Background: each track of a beach robot is driven by a sprocket on a 30 mm shaft. Belt pull must go into the hull, and none of it into the reducer. This part holds the shaft's bearings. Distances are from the hull's outer face.

- Hull plate: 5 mm thick, with a 72.3 mm hole and four 9 mm holes on a 100 mm circle. The reducer behind it has M8 threads in line with these.
- Bearings: two 6206, 30 × 62 × 16. The shaft has a 36 mm collar from 17 to 45 mm, and each bearing sits against one end of it. A circlip on the shaft holds the inner bearing there, and the sprocket's hub holds the outer.
- Outside them goes a shaft seal, 40 × 62 × 7. Its lip runs on the hub's 40 mm nose.
- The sprocket's middle is at 80 mm and its near face at 72.5. Guide horns on the belt sweep down to 59 mm radius.
- Radial load at the sprocket: 5 kN. Wet, salty sand.
- 60 a year.

The sprocket overhangs, so the bearings go as far out as the room allows. With their middles at 9 and 53 mm, 5 kN at 80 puts 8.1 kN on the outer one.

The housing is turned from 6061-T6 bar and anodised against salt. A 72 mm spigot, 4 mm long, centres it in the hull and carries the radial load. The 8 mm flange, 118 mm across, takes four M8 screws that pass through the hull into the reducer, so one set holds both.

Both seats are bored to 61.975 mm from either end, against a shoulder 28 mm long that matches the shaft's collar. The 0.025 mm of grip lasts to about 55 °C, since aluminium grows more than steel. The seal has the same outside diameter, so it shares the outer bore and needs no step.

The body is 80 mm across, inside the horns' sweep, and ends at 68 mm, 4.5 mm short of the sprocket.

CAD program (CadQuery, mm):

```python
"""Sprocket housing."""

import cadquery as cq

HOUSING_L, HOUSING_SPIGOT, HOUSING_FLANGE, HOUSING_SEATS = 68, 72, 8, (17, 45)  # from the hull's outer face
B6206 = (30, 62, 16)
REDUCER_PCD = 100
CLEAR = {3: 3.4, 4: 4.5, 5: 5.5, 6: 6.6, 8: 9, 10: 11, 12: 13.5, 16: 17}


def section(*points):
    """Half the section of a turned piece, from (diameter, z) or (diameter, z, chamfer)."""
    spots = [cq.Vector(p[0] / 2, p[1]) for p in points]
    line = []
    for k, (p, spot) in enumerate(zip(points, spots)):
        line += [spot + (spots[n % len(spots)] - spot).normalized() * p[2] for n in (k - 1, k + 1)] if len(p) > 2 else [spot]
    return cq.Workplane("XZ").polyline(line).close()


def make_sprocket_housing():
    seat = B6206[1] - 0.025  # tight up to 55 C; the shaft's circlip and the sprocket's hub hold the bearings against the shoulders, one from each side
    housing = section(
        (seat, -4, 1), (HOUSING_SPIGOT, -4, 0.5), (HOUSING_SPIGOT, 0), (118, 0), (118, HOUSING_FLANGE, 0.5), (80, HOUSING_FLANGE), (80, HOUSING_L, 1),
        (seat, HOUSING_L, 1), (seat, HOUSING_SEATS[1]), (55, HOUSING_SEATS[1]), (55, HOUSING_SEATS[0]), (seat, HOUSING_SEATS[0]),
    ).revolve(360, (0, 0), (0, 1))
    return (
        housing.copyWorkplane(cq.Workplane("XY", origin=(0, 0, HOUSING_FLANGE)))
        .polarArray(REDUCER_PCD / 2, 45, 360, 4)
        .hole(CLEAR[8])
    )


result = make_sprocket_housing()
```
